This upper housing covers a bench instrument, 3,000 a year, is wiped with 70% ethanol and must not feed a fire. Places are in mm forward of the rear face, out from the centre plane and up from the bench: it meets the lower tub at height 122 as far as 360 forward, falling to 97 at 405, level to 445 and down to 89 at the nose, 459 forward, where the top of a 25 wide strip up the middle of the tub's front needs covering down to 84; it rests on four pillars 166 high (131 out, 120 and 315 forward) and lifts off between side bands that leave 159 out at the seam. A module up to 231.6 wide lifts out through the deck, 187 high, from the rear to 258 forward, where a 4 high foam strip needs backing 2.1 ahead of the module; the bay's side walls, 116.5 out and cut down to 155 over the last 22, need making up, and a 298 × 129.5 × 2.5 control panel, 114 at the sides, pressed with 4 N, lies flush at 36°, its upper edge 349 forward and 180 high.

The shell has to frame a removable module and a sloping panel, and still lift off past the side bands. I mould it in flame-retardant PC-ABS with 3 mm walls. The sides lean in by 3° and the rear by 2°, so it leaves the mould straight upward without slides. Upright lands on the sides fill the gap that this lean would open behind the bands. A shell itself 159 mm out at the seam would have no clearance to the bands, and a moulding 318 mm wide can vary by some 0.5 mm, or 0.25 mm a side, so it would rub as it lifts. Its sides and lands are therefore each 0.3 mm further in, which puts the shell 158.7 mm out at the seam.

The deck opening is about 234 mm wide and open at the rear, so the module clears it by about 1 mm or more on each side. A 2 mm rib under its front edge backs the foam strip, and two strips at the rear make up the bay's walls.

The panel lies in a 2.5 mm recess, on a ledge nearly 5 mm wide at the sides. Towards the ends of the lower edge, where the window is cut straight down through the slope, the ledge is only about 0.7 mm wide, little more than the panel's play and the spread of two mouldings. If it were so all along, a pressed key could push that edge in. Across the middle 100 mm it therefore reaches 3 mm further in, and is nearly 4 mm wide. Four bosses stand on the pillars and take screws from below, which leaves the deck plain. Their 3.5 mm cores end 2.7 mm below the outer face, so no solid lump is left. But their walls are 2.9 mm thick where they meet the 3 mm deck, and above about 1.8 mm a faint ring can sink into it. A groove 1 mm deep in the deck's underside, round the foot of each boss, thins that joint: the largest ball that fits inside it is 3.3 mm across instead of 3.6 mm, so any ring that is left is fainter.

The model, in build123d:

```python
"""Top shell. The origin is on the bench in the centre plane, 230 ahead of the rear face; y runs to the rear, z up."""

from functools import cache
from math import radians, tan
from build123d import *

ADD, CUT, KEEP = Mode.ADD, Mode.SUBTRACT, Mode.INTERSECT
SIDES, FAR = (1, -1), 320


def pairs(x, *ys):
    """Places on both sides of the middle plane."""
    return [(s * x, y) for y in ys for s in SIDES]


def slope(degrees):
    return tan(radians(degrees))


WALL = 3
SKIN = 2.5
HALF = 158.7  # 0.3 inside each band
NOSE = -229
REAR = 230
SEAM = 122
DECK = 187
NOSE_VEE = 5
SEAM_LINE = [(-FAR, 37), (-215, 97), (-175, 97), (-130, SEAM), (FAR, SEAM)]
BAND_UPPER = [(250, 135), (-120, 147), (-192, 97), (-245, 91)]
SHELL_SCREWS, PILLAR_TOP = pairs(131, -85, 110), 166
FASCIA_RAKE = 36
FASCIA = Plane(Pos(0, -120, 179) * Rot(FASCIA_RAKE, 0, 0))
BAY_HALF = 116.5
BAY_FRONT = -28
SILL_Z = 92.5
BAY_NOTCH = (208, 155)


def outline(points):
    """A polygon; a third number rounds that corner."""
    with BuildSketch() as s:
        Polygon(*[p[:2] for p in points], align=None)
        for u, v, r in (p for p in points if len(p) == 3):
            fillet(s.vertices().sort_by_distance((u, v, 0))[0], r)
    return s.sketch


def across(axis, at):
    return {"X": Plane.YZ.offset(at), "Y": Plane.XZ.offset(-at), "Z": Plane.XY.offset(at)}[axis]


def prism(axis, start, end, shape, mode=ADD):
    """A sketch or list of corners, extruded along an axis."""
    face = across(axis, start) * (outline(shape) if isinstance(shape, list) else shape)
    way = {"X": Axis.X, "Y": Axis.Y, "Z": Axis.Z}[axis].direction
    return extrude(face, end - start, dir=way, mode=mode)


def pad(size, z0, z1, at=(0, 0), r=0, draft=0, mode=ADD, axis="Z"):
    """A rectangle with corner radius r, from z0 to z1, narrowing by its draft."""
    def ring(less):
        corner = (max(r - less, 0.3),) if r else ()
        return outline([(at[0] + i * (size[0] / 2 - less), at[1] + k * (size[1] / 2 - less), *corner)
                        for i, k in ((-1, -1), (1, -1), (1, 1), (-1, 1))])
    if not draft:
        return prism(axis, z0, z1, ring(0), mode)
    return loft([across(axis, z0) * ring(0), across(axis, z1) * ring(abs(z1 - z0) * slope(draft))], ruled=True, mode=mode)


def turned(profile, places=((0, 0),), mode=ADD, axis="Z"):
    """A profile of radii and heights, revolved at each place."""
    way = -1 if axis == "Y" else 1
    solid = revolve(Plane.XZ * outline([(r, way * z, *rest) for r, z, *rest in profile]), Axis.Z, mode=Mode.PRIVATE)
    add([across(axis, 0) * Pos(u, v) * solid for u, v in places], mode=mode)


def pins(d, z0, z1, places=((0, 0),), draft=0, mode=ADD, axis="Z"):
    turned([(0, z0), (d / 2, z0), (d / 2 - abs(z1 - z0) * slope(draft), z1), (0, z1)], places, mode, axis)


def bosses(screw, mouth, places, form, wall):
    """Cored bosses for thread-forming screws, hanging from the roof of a shell."""
    for d, draft, inset, mode in ((2 * screw, -0.8, wall / 2, ADD), (0.83 * screw, 0.6, wall - 0.3, CUT)):
        with BuildPart() as b:
            pins(d, mouth, mouth + 40, places, draft)
            add(form(inset), mode=KEEP)
        add(b.part, mode=mode)


def beside(line, z):
    """The area between a line and the height z."""
    return [*line, (line[-1][0], z), (line[0][0], z)]


def edges_at(part, *points):
    return [min(part.edges(), key=lambda e: e.distance_to(p)) for p in points]


def bay_opening():
    return pad((2 * BAY_HALF - 0.6, FAR - 1.6), SILL_Z - 0.5, FAR, (0, BAY_FRONT + FAR / 2), draft=-0.55, mode=CUT)


@cache
def top_form(inset=0):
    deck = DECK - inset
    with BuildPart() as p:
        with BuildSketch(Plane.YZ):
            with BuildLine():
                fall = TangentArc((60, deck), (240, deck - 6), tangent=(1, 0))
                Polyline(fall @ 1, (240, 75), (-250, 75), (-250, deck), fall @ 0)
            make_face()
        extrude(amount=FAR)
        for face in (FASCIA, Plane((HALF, 0, SEAM), z_dir=(1, 0, slope(3))), Plane((0, REAR, SEAM), z_dir=(0, 1, slope(2))),
                     Plane((0, NOSE, 90), z_dir=(slope(NOSE_VEE), -1, slope(1)))):
            split(bisect_by=face.offset(-inset), keep=Keep.BOTTOM)
        fillet(edges_at(p, (70, -109, deck)), 20 - inset)
        fillet(edges_at(p, (HALF, REAR, 130), (HALF, -215, 90)), 9 - inset)
        fillet(edges_at(p, (155, 0, deck)), 5 - inset)
        mirror(about=Plane.YZ)
    return p.part


def fascia_corners(grow=0, top=0.9, bottom=0):
    x, y, r = 149 + grow, -113 - grow - bottom, max(5 + grow, 1)
    return [(-x, grow + top, r), (-x, y, r), (0, y - 16, 100), (x, y, r), (x, grow + top, r)]


def fascia_outline(*margins):
    return outline(fascia_corners(*margins))


@cache
def ring(bore, outside, high):
    with BuildPart() as p:
        turned([(bore / 2, 0), (outside / 2, 0), (outside / 2, high), (bore / 2, high)])
    return p.part


with BuildPart() as p:
    add(top_form())
    add(top_form(WALL), mode=CUT)
    with BuildPart(mode=CUT):
        prism("X", -FAR, FAR, beside(SEAM_LINE, 0))
        pad((24, 20), 84, 100, (0, NOSE), draft=-2, mode=CUT)  # tab over the middle strip
    pad((2 * BAY_HALF + 6, 19), 181, BAY_NOTCH[1] + 0.3, (0, BAY_NOTCH[0] + 9.5), draft=1)  # fills the notches in the bay's walls
    bay_opening()
    pad((2 * BAY_HALF, 2), DECK - 2, 178, (0, BAY_FRONT - 2.3), draft=0.6)  # carries the bay seal
    with BuildPart():  # upright lands behind the bands
        for place in pairs(HALF - 1.1, 48):
            pad((2, 336), SEAM + 1, 150, place, draft=0.55)
        prism("X", -FAR, FAR, beside([(y, z - 4) for y, z in BAND_UPPER], 0), KEEP)
    extrude(FASCIA.offset(-2) * fascia_outline(2, 0, -1), 3.7, dir=(0, 0, -1))  # ledge for the fascia
    loft([FASCIA.offset(-SKIN) * fascia_outline(0.3, -1), FASCIA.offset(SKIN) * fascia_outline(0.5, 2.8)], mode=CUT)
    with BuildPart(mode=CUT):  # window
        extrude(FASCIA * fascia_outline(-4.5, 1.3, 2.3), 9, dir=(0, 0, -1))
        prism("Z", 0, FAR, [(-50, -FAR), (50, -FAR), (50, -215.7), (0, -219.7), (-50, -215.7)], CUT)  # leaves the lower ledge 3 wider in the middle
    with BuildPart(mode=CUT):  # the bosses fill these but for a groove round each foot, against sink marks
        pins(13, PILLAR_TOP, PILLAR_TOP + 40, SHELL_SCREWS, 0.6)
        add(top_form(WALL - 1), mode=KEEP)
    bosses(4.2, PILLAR_TOP, SHELL_SCREWS, top_form, WALL)

result = p.part
```
